Sliding jaw face of a bag gripper. Datum: gripping face, centreline, guide blocks' underside (depths down from it).
- Hangs from two blocks at ±217 mm: M4 on 26 x 26, centred 28 mm in from the face.
- Drive fork below the blocks: M6 at ±20, 15 in. Hose clips: M4 at ±60 and ±80, 31 in.
- Shut, a 54.5 mm square cylinder, centred 17 down, ends 43 in from the face.
- Stiffening arms, 20 wide, run down the face at ±110, and back under the fold to a second pair of blocks, centred 138 in.
- Finger hinge: axis 332.5 down, 5 in front of the face; 3 mm ears at ±122 reach it from behind.
- Behind: cylinder brackets, M3 at ±86 and ±94, 267 and 275.5 down. Their hoses come down the gripping face.
- Twelve rubber pads, 60 x 24 and 12 thick, are glued to the face at ±50 and ±160, 147, 257 and 354 down. They keep bags off the hoses.
- Load: 686 N, 334 down. Bags rest 395.5 down.
- 100 a year.

Face and mounting flange are one sheet of 4 mm S355, laser cut and folded inward at an inside radius of 8 mm. The fold reaches 48 mm in, 7 past the last block screws. Alone, the sheet would bend more than 15 mm at the squeeze, so the arms carry the bending and the sheet stays thin.

The fold's top is skimmed 0.5 mm over the outer 37 mm at each end after welding, to give the blocks true seats. The fold's holes are drilled in the same setting: the nearest end 3.7 mm from the bend, and would be drawn oval if cut before folding. A notch 10 mm deep clears the cylinder by 5 mm when the jaw is shut.

Twelve 60 mm windows at 110 mm pitch save about 1.1 kg, leave solid strips for the arms and let the hoses through. Slots of 8 x 32 mm pass the hinge ears. The bracket screws are countersunk from the gripping face, so no head chafes the hoses that cross them. The lower edge stops 27.5 mm above the bag's underside, with 40 mm corner radii.

The part in OpenSCAD (millimetres):

```openscad
// Moving plate. The gripping face is z = 0; the top edge is folded inward under the guide blocks.
//
// x runs along the plate from the centreline, y upward with the guide blocks' underside at y = 409, and -z inward.

$fn = 96;
eps = 0.01;

CH_H = 80;
TOP = 516;
UNDER = TOP - CH_H;
CLEAR_3 = 3.4;
CLEAR_4 = 4.5;
CLEAR_6 = 6.6;
SINK_D = 6.8;
JAW_BOTTOM = 41;
JAW_CORNER_R = 40;
WINDOW_D = 60;
JAW_T = 4;  // with the arms, the lower edge gives under 3 at the full squeeze
WINDOW_COLUMNS = 4;
WINDOW_ROWS = 3;
MOVING_W = 470;
MOVING_PITCH = 110;
MOVING_MID_Z = 207;
FOLD_R = 8;
OUTER_X = 157;
INNER_X = OUTER_X - JAW_T;
RAIL_Y = 217;
SEAT_DEPTH = 1;
BLOCK_X = 125;
BLOCK_H = 28;
BLOCK_PITCH = 26;
BLOCK_HOLES = [for (a = [-1, 1], b = [-1, 1]) [a * BLOCK_PITCH / 2, b * BLOCK_PITCH / 2]];
SEAT_Z = UNDER + SEAT_DEPTH;
BLOCK_Z = SEAT_Z - BLOCK_H;
FOLD_EDGE = 105;
SKIM = 0.5;
SKIM_W = 37;
FOLD_TOP = BLOCK_Z + SKIM;
FOLD_UNDER = FOLD_TOP - JAW_T;
NOTCH_W = 108;
NOTCH_DEPTH = 10;
NOTCH_R = 6;
ARM_Y = MOVING_PITCH;
ARM_W = 20;
FORK_X = 138;
FORK_SCREW_Y = 20;
FINGER_PITCH = 90;
LUG_T = 3;
EAR_PLAY = 0.5;
EAR_SLOT_W = 8;
EAR_SLOT_LEN = 32;
EAR_SLOT_Z = 69.5;
EAR_Y = ARM_Y + ARM_W / 2 + EAR_PLAY + LUG_T / 2;
RAM_Y = FINGER_PITCH;
PIVOT_Z = 135;
BRACKET_SCREW_Y = 4;
BRACKET_SCREW_Z = [-1.5, 7];
LOOP_Y = 70;
CLIP_X = 122;
CLIP_D = 4;
CLIP_PITCH = 20;

CLIP_HOLES_Y = [for (s = [-1, 1], h = [-1, 1]) s * LOOP_Y + h * CLIP_PITCH / 2];

BLOCK_SCREWS = [for (s = [-1, 1], p = BLOCK_HOLES) [BLOCK_X + p[0], s * RAIL_Y + p[1]]];
FOLD_HOLES = concat(
    [for (p = BLOCK_SCREWS) [CLEAR_4, p[0], p[1]]],
    [for (s = [-1, 1]) [CLEAR_6, FORK_X, s * FORK_SCREW_Y]],
    [for (y = CLIP_HOLES_Y) [CLIP_D, CLIP_X, y]]
);
BRACKET_SCREWS = [for (s = [-1, 1], h = [-1, 1], z = BRACKET_SCREW_Z)
    [s * RAM_Y + h * BRACKET_SCREW_Y, PIVOT_Z + z]];
FOLD_START = FOLD_UNDER - FOLD_R;
FOLD_REACH = INNER_X - FOLD_EDGE;


module jaw_outline(width, top, pitch, mid) {
    difference() {
        hull() {
            for (s = [-1, 1])
                translate([s * (width / 2 - JAW_CORNER_R), JAW_BOTTOM + JAW_CORNER_R])
                    circle(JAW_CORNER_R);
            translate([-width / 2, JAW_BOTTOM + JAW_CORNER_R])
                square([width, top - JAW_BOTTOM - JAW_CORNER_R]);
        }
        for (i = [0 : WINDOW_COLUMNS - 1], j = [0 : WINDOW_ROWS - 1])
            translate([(i - (WINDOW_COLUMNS - 1) / 2) * pitch, mid + (j - (WINDOW_ROWS - 1) / 2) * pitch])
                circle(d = WINDOW_D);
    }
}

module moving_outline(top) {
    difference() {
        jaw_outline(MOVING_W, top, MOVING_PITCH, MOVING_MID_Z);
        for (s = [-1, 1])
            translate([s * EAR_Y, EAR_SLOT_Z])
                hull()
                    for (e = [-1, 1])
                        translate([0, e * (EAR_SLOT_LEN - EAR_SLOT_W) / 2])
                            circle(d = EAR_SLOT_W);
    }
}

function fold_arc(r, from, to, n = 24) =
    [for (i = [0 : n]) let (a = from + (to - from) * i / n)
        [FOLD_START + r * cos(a), -FOLD_R + r * sin(a)]];

// the plate and its fold, seen along x
module fold_section() {
    polygon(concat(
        [[JAW_BOTTOM - eps, 0]],
        fold_arc(FOLD_R, 90, 0),
        [[FOLD_UNDER, -FOLD_REACH], [FOLD_TOP, -FOLD_REACH]],
        fold_arc(FOLD_R + JAW_T, 0, 90),
        [[JAW_BOTTOM - eps, JAW_T]]
    ));
}

module folded_plate() {
    intersection() {
        rotate([90, 0, 90])
            linear_extrude(MOVING_W + 2 * eps, center = true)
                fold_section();
        translate([0, 0, -FOLD_REACH - eps])
            linear_extrude(FOLD_REACH + JAW_T + 2 * eps)
                moving_outline(FOLD_TOP + eps);
    }
}

module notch() {
    translate([0, FOLD_UNDER - eps, -FOLD_REACH])
        rotate([-90, 0, 0])
            linear_extrude(JAW_T + 2 * eps)
                offset(r = NOTCH_R)
                    square([NOTCH_W - 2 * NOTCH_R, 2 * (NOTCH_DEPTH - NOTCH_R)], center = true);
}

module skim() {
    translate([MOVING_W / 2 - SKIM_W, BLOCK_Z, -FOLD_REACH - eps])
        cube([SKIM_W + eps, SKIM + eps, FOLD_REACH + JAW_T + 2 * eps]);
}

module countersunk_hole(d, sink_d, depth) {
    translate([0, 0, -eps]) {
        cylinder(h = depth + 2 * eps, d = d);
        cylinder(h = sink_d / 2 + eps, r1 = sink_d / 2 + eps, r2 = 0);
    }
}

difference() {
    folded_plate();
    notch();
    skim();
    mirror([1, 0, 0]) skim();
    for (h = FOLD_HOLES)
        translate([h[2], FOLD_UNDER - eps, h[1] - INNER_X])
            rotate([-90, 0, 0])
                cylinder(h = JAW_T + 2 * eps, d = h[0]);
    for (p = BRACKET_SCREWS)
        translate([p[0], p[1], 0])
            countersunk_hole(CLEAR_3, SINK_D, JAW_T);
}
```
